- Ties a centrifuge rotor to its motor shaft and must stay in the rotor when undone.
- Datum: the top of the pressed disc springs (18 × 9.2 mm) it bears on; heights upward.
- Shaft: M8 × 1.25, its end at 7.9 mm.
- Pocket: 19 mm bore, open at 27.4 mm. A circlip's underside lies at 22.6 mm; 10.4 mm must stay clear inside the bore while it is fitted.
- The nut must leave the shaft's thread before it meets the circlip.
- Driven from above by a 5 mm hexagon key through an 18 mm hole; 5 N m, giving about 2.5 kN.
- Steam at 121 °C, ethanol, frequent use.
- 1,500 a year.

The circlip's height sets the collar. At 14.5 mm tall, the collar leaves 22.6 − 14.5 = 8.1 mm of rise, just more than the 7.9 mm of engaged thread. Its 18.5 mm diameter runs in the 19 mm bore, and its length keeps the nut upright there.

Above it the head is 10 mm across, so the circlip can be fitted round it. The head ends at 30.5 mm, 3.1 mm above the pocket's mouth, where the key finds it easily.

Stainless 303 turns well and bears steam; 2.5 kN on an M8 thread is only 68 MPa. The nut is turned and parted from bar, then tapped 13 mm deep from the collar's side. The last three turns are the tap's lead, which still leaves 9.2 mm of full thread. The core hole runs on to 16 mm for the tap's end.

A 5.1 mm pilot goes through to the head, so the broach cuts only the corners of the 6 mm deep socket.

The model, in CadQuery:

```python
"""Rotor nut."""

import math
import cadquery as cq

EDGE, CORNER = 0.3, 0.5  # broken edges, and the inside corners that a turning tool leaves
DRILL_POINT = 118
NUT_D, NUT_H, NUT_CHAMFER = 10, 30.5, 1
SOCKET_AF, SOCKET_PILOT_D, SOCKET_DEPTH = 5.05, 5.1, 6  # for a hexagon key 5
COLLAR_D, COLLAR_H = 18.5, 14.5
NUT_THREAD_D = 8
NUT_THREAD_L, NUT_CORE_D, NUT_CORE_L = 13, 6.8, 16  # the thread's last three turns are the tap's lead


def point_length(d):
    """How far a drill's point runs ahead of its full diameter."""
    return d / 2 / math.tan(math.radians(DRILL_POINT / 2))


def nut_section():
    return (
        cq.Workplane("XZ")
        .moveTo(NUT_THREAD_D / 2 + EDGE, 0)
        .lineTo(COLLAR_D / 2 - EDGE, 0)
        .lineTo(COLLAR_D / 2, EDGE)
        .lineTo(COLLAR_D / 2, COLLAR_H - EDGE)
        .lineTo(COLLAR_D / 2 - EDGE, COLLAR_H)
        .lineTo(NUT_D / 2 + CORNER, COLLAR_H)
        .tangentArcPoint((NUT_D / 2, COLLAR_H + CORNER), relative=False)
        .lineTo(NUT_D / 2, NUT_H - NUT_CHAMFER)
        .lineTo(NUT_D / 2 - NUT_CHAMFER, NUT_H)
        .lineTo(SOCKET_PILOT_D / 2, NUT_H)
        .lineTo(SOCKET_PILOT_D / 2, NUT_CORE_L + point_length(NUT_CORE_D - SOCKET_PILOT_D))
        .lineTo(NUT_CORE_D / 2, NUT_CORE_L)
        .lineTo(NUT_CORE_D / 2, NUT_THREAD_L)
        .lineTo(NUT_THREAD_D / 2, NUT_THREAD_L)
        .lineTo(NUT_THREAD_D / 2, EDGE)
        .close()
    )


socket = (
    cq.Workplane("XY", origin=(0, 0, NUT_H))
    .polygon(6, SOCKET_AF / math.cos(math.radians(30)))
    .extrude(-SOCKET_DEPTH)
)
nut = nut_section().revolve(360, (0, 0), (0, 1)).cut(socket)

result = nut
```
